In each of a crawler's four wheel drives, a motor turns a reducer through one pair of spur gears; this is the gear on the motor's shaft. It meshes with a 57-tooth gear of module 1.5 and 7 mm face at a centre distance of 69.75 mm, and sits on an 8 mm shaft with a 2 x 2 x 8 mm parallel key, between a shoulder and a clip 10.15 mm apart. The motor peaks at 1.4 N m and runs at 3,000 rpm in a closed, dry housing; 120 are needed a year.

Centre distance and mating gear leave one tooth count: 2 x 69.75 / 1.5 - 57 = 36. The pitch diameter is 54 mm, so 1.4 N m puts only 52 N on a tooth. Wear at 3,000 rpm matters more than strength, so the teeth are hobbed in 16MnCr5 and case-hardened.

The body is a plain disc 10 mm wide. It overlaps the 7 mm gear on both sides, so small errors in axial position don't shorten the contact, and it leaves 0.15 mm to the clip. Teeth are thinned for backlash.

The keyway is broached before hardening, 1 mm deep over a key that stands 0.8 mm proud, so the bore centres the gear and not the key. The bore is ground after hardening, which takes out the distortion.

The part in CadQuery (millimetres):

```python
"""Pinion."""

import math
import cadquery as cq


def polar(r, angle):
    return r * math.cos(math.radians(angle)), r * math.sin(math.radians(angle))


def key_reach(key):
    """From the axis to the bottom of the hub's keyway."""
    return key["shaft"] / 2 + key["hub_deep"]


def broach(key, start, end):
    return cq.Workplane("XY", origin=(0, 0, start)).box(
        key_reach(key), key["width"], end - start, centered=(False, True, False)
    )


MODULE = 1.5
PINION_TEETH = 36
BACKLASH = 0.1
PINION_Z = (12, 22)
PINION_KEY = {"shaft": 8, "width": 2, "hub_deep": 1}
BORE_EDGE = 0.3  # lead-in chamfer


def involute_teeth(teeth, z):
    """Outline of a 20 degree spur gear, with a tooth on +x."""
    pressure = math.radians(20)
    pitch = MODULE * teeth / 2
    base, tip, root = pitch * math.cos(pressure), pitch + MODULE, pitch - 1.25 * MODULE
    involute = lambda a: math.tan(a) - a
    half = lambda r: math.degrees(
        (math.pi * MODULE / 2 - BACKLASH) / (2 * pitch)
        + involute(pressure)
        - involute(math.acos(min(base / r, 1)))
    )
    outline = cq.Workplane("XY", origin=(0, 0, z))
    for k in range(teeth):
        flank = lambda side: [polar(r, k * 360 / teeth + side * half(r)) for r in (root, pitch, tip)]
        rising, falling = flank(-1), flank(1)[::-1]
        outline = outline.lineTo(*rising[0]) if k else outline.moveTo(*rising[0])
        outline = (
            outline.threePointArc(rising[1], rising[2])
            .lineTo(*falling[0])
            .threePointArc(falling[1], falling[2])
        )
    return outline.close()


pinion = (
    involute_teeth(PINION_TEETH, PINION_Z[0])
    .extrude(PINION_Z[1] - PINION_Z[0])
    .faces(">Z")
    .workplane(origin=(0, 0, PINION_Z[1]))
    .hole(PINION_KEY["shaft"])
)

# both rims of the bore
pinion = (
    pinion.edges("%CIRCLE")
    .edges(cq.selectors.BoxSelector((-5, -5, PINION_Z[0] - 1), (5, 5, PINION_Z[1] + 1)))
    .chamfer(BORE_EDGE)
)

result = pinion.cut(broach(PINION_KEY, *PINION_Z))
```
